Please close the robot's lower tail, from the tub's underside up to the deck, without getting in the battery's way. Datum: the robot's centre at ground level, x sideways, y rearward, z up.

- The tub's underside is at z = 114 and ends at y = 262. Behind that the tub's two cheeks go on, 172 mm wide over both; their lower edges rise rearward. Under the deck they turn outward into flanges, 232 mm wide over both, and reach y = 368. The underside offers two M5 threads at (±71.5, 244). A belly pan ends at y = 230.
- The deck, z = 295 to 298, has a slot 233 mm wide from y = 378 to 397.
- The battery is a drawer, 158 mm wide, from z = 118 to 200. It slides straight out rearward. Its handle and latch reach y = 304 and are worked by hand in the street.

The cover sees splash, sun, frost and the odd scrape on a kerb, but no other load. It must come off with a hand tool. Our presses mould up to 450 mm. 1,000 a year.

The cover is a curved skin that fits the press, so I mould it in ASA, which stands sun and frost, with a 2.5 mm wall. It starts flat under the tub, turns up through 72° on a 100 mm radius and leans on up to the deck.

Its section is a shallow channel 230 mm wide with 14 mm returns. They stiffen the skin against scrapes, and they flare by 20° so that it leaves the tool. The channel's upper end slips into the deck's slot, so only the two M5 screws below hold it.

The battery needs a straight way out. A window 168 mm wide, up to z = 204, leaves 5 mm beside the drawer and 4 above. It begins at y = 278 and takes the bottom of the curve with it, so a hand reaches handle and latch. Its sides taper by 1° for the tool.

The model, in CadQuery:

```python
"""Tail cover: the nose cover with a window for the battery. It is drawn at the nose, at negative y; half a turn about z brings it to its place at the tail."""

import math
import cadquery as cq

MOULDED = 2.5
CLEAR = {3: 3.4, 4: 4.5, 5: 5.5, 6: 6.6, 8: 9, 10: 11}


def polar(r, angle):
    return (r * math.cos(math.radians(angle)), r * math.sin(math.radians(angle)))


TUB_UNDER = 114
TUB_FLOOR_END = 262
DECK_TOP = 298
TAIL_WINDOW = (84, 278, 204)
RAIL_HOLE_X = 71.5
NOSE_SCREW_Y = 244
NOSE_HALF, NOSE_R, NOSE_START, NOSE_SWEEP, NOSE_RETURN = 115, 100, 232, 72, 14


def nose_path(past=0.0):
    """The line of the nose cover in (y, z): a flat, an arc and a slope."""
    centre = (-TUB_FLOOR_END, TUB_UNDER - MOULDED + NOSE_R)
    arc = []
    for f in (0, 0.5, 1):
        dy, dz = polar(NOSE_R, -90 - NOSE_SWEEP * f)
        arc.append((centre[0] + dy, centre[1] + dz))
    way = polar(1, 180 - NOSE_SWEEP)
    run = (DECK_TOP + 20 - arc[2][1]) / way[1]
    return (
        cq.Workplane("YZ")
        .moveTo(-NOSE_START + past, TUB_UNDER - MOULDED)
        .lineTo(*arc[0])
        .threePointArc(arc[1], arc[2])
        .lineTo(arc[2][0] + way[0] * run, arc[2][1] + way[1] * run)
    )


def nose_section(wall=0.0, rise=NOSE_RETURN):
    flare = math.tan(math.radians(20))
    half = lambda h: NOSE_HALF - (NOSE_RETURN - h) * flare - wall * math.hypot(1, flare)
    low, high = half(wall), half(rise)
    return (
        cq.Sketch()
        .polygon([(low, wall), (high, rise), (-high, rise), (-low, wall), (low, wall)])
        .vertices("<Y")
        .fillet(10 - wall)
    )


def nose_sweep(section, past=0.0):
    return (
        cq.Workplane("XZ", origin=(0, -NOSE_START + past, TUB_UNDER - MOULDED))
        .placeSketch(section)
        .sweep(nose_path(past))
    )


def make_nose_cover():
    above = cq.Workplane("XY", origin=(0, 0, DECK_TOP)).box(1000, 1000, 100, centered=(True, True, False))
    screws = (
        cq.Workplane("XY", origin=(0, 0, TUB_UNDER))
        .pushPoints([(-RAIL_HOLE_X, -NOSE_SCREW_Y), (RAIL_HOLE_X, -NOSE_SCREW_Y)])
        .circle(CLEAR[5] / 2)
        .extrude(4, both=True)
    )
    return (
        nose_sweep(nose_section())
        .cut(nose_sweep(nose_section(MOULDED, NOSE_RETURN + 2), 2))
        .cut(above)
        .cut(screws)
    )


def tail_window():
    half, near, top = TAIL_WINDOW
    opening = cq.Sketch().rect(2 * half, 400 - near).vertices().fillet(8)
    return (
        cq.Workplane("XY", origin=(0, -(400 + near) / 2, top))
        .placeSketch(opening)
        .extrude(-(top - 100), taper=-1)
    )


cover, window = make_nose_cover(), tail_window()

result = cover.cut(window)
```
